Two arms, left and right, carry a 20 kg autoclave lid; 1,200 a year. Datum: the hinge axis, with distances forward and up in mm.

- Hinge shaft: 15.9 diameter.
- A spring bar, 18 diameter, lies 36.5 behind and 36.5 above the axis. It puts 30 N·m into each arm.
- The lid is held by two M8 screws per arm, 337 and 383 forward, 81 up. It must be adjustable by 2.5 up, down, forward and back before tightening.
- A liner is screwed on from below with M4 screws at 100, 460, 540 and 640 forward; its top is 60 up.
- The cabinet's rear face is 50 forward and its deck 51 up. The arm swings up through 80°.
- The lid cover's rear opening ends 102 up.
- The lid's weight acts 360 forward; a user may push with 80 N, 700 forward.

The arm must reach over the deck, drop behind the cabinet to the hinge, and stay stiff in the vertical plane. A flat profile does all of this, so I cut it by laser from 8 mm stainless 304 plate, with no bends or welds. The same piece serves both sides.

The beam runs from 60 to 100 mm above the axis, 9 mm over the deck and 2 mm under the cover's opening. Its heel stands 12 mm behind the cabinet. The front tapers to 20 mm where only the liner hangs.

The shaft hole is 16 mm and the spring bar's 18.2 mm. The M8 holes are 13 mm, which gives the 2.5 mm of adjustment. The 8 mm edge has room for tapped M4 holes.

If one arm takes half the lid and the whole push, the moment is 35 + 56 = 91 N·m. On 8 × 40 mm, that is 43 MPa. At the rearmost M4 hole, 74 N·m on the reduced section gives about 54 MPa.

CAD program (CadQuery, mm):

```python
"""Lid arm. Flat, about the hinge: x to the rear, y upward."""

import cadquery as cq

REAR = 310
HINGE_Y = 360
HINGE_Z = 820
ARM_T = 8
ARM_Z = 880
ARM_TOP = 920
PAD = (70, 38)
PAD_SCREWS = (-23, 23)
PAD_Z = ARM_TOP - PAD[1] / 2
SHAFT_D = 16
SPRING_WIRE = 7
SPRING_R = 24
BAR_D = 18
BAR_OFF = SPRING_R + (SPRING_WIRE + BAR_D) / 2
ARM_SCREWS = (-280, -180, -100, 260)

low, top, tip, heel = ARM_Z - HINGE_Z, ARM_TOP - HINGE_Z, -300 - HINGE_Y, REAR + 12 - HINGE_Y
arm = (
    cq.Workplane("XY")
    .polyline([(tip, low), (heel, low), (heel, 4), (-14, -22), (18, -22), (58, 28), (52, 56), (0, top), (-HINGE_Y - 20, top), (tip, low + 20)])
    .close()
    .extrude(ARM_T)
    .edges("|Z")
    .fillet(8)
)
arm = (
    arm.copyWorkplane(cq.Workplane("XY", origin=(0, 0, ARM_T)))
    .pushPoints([(BAR_OFF, BAR_OFF)])
    .hole(BAR_D + 0.2)
    .pushPoints([(y - HINGE_Y, PAD_Z - HINGE_Z) for y in PAD_SCREWS])
    .hole(13)  # M8, with 2.5 each way to set the lid
    .pushPoints([(0, 0)])
    .hole(SHAFT_D)
)
arm = (
    arm.copyWorkplane(cq.Workplane("XZ", origin=(0, low, ARM_T / 2)))
    .pushPoints([(y - HINGE_Y, 0) for y in ARM_SCREWS])
    .cboreHole(3.3, 4, 10, 13)  # M4
)

result = arm
```
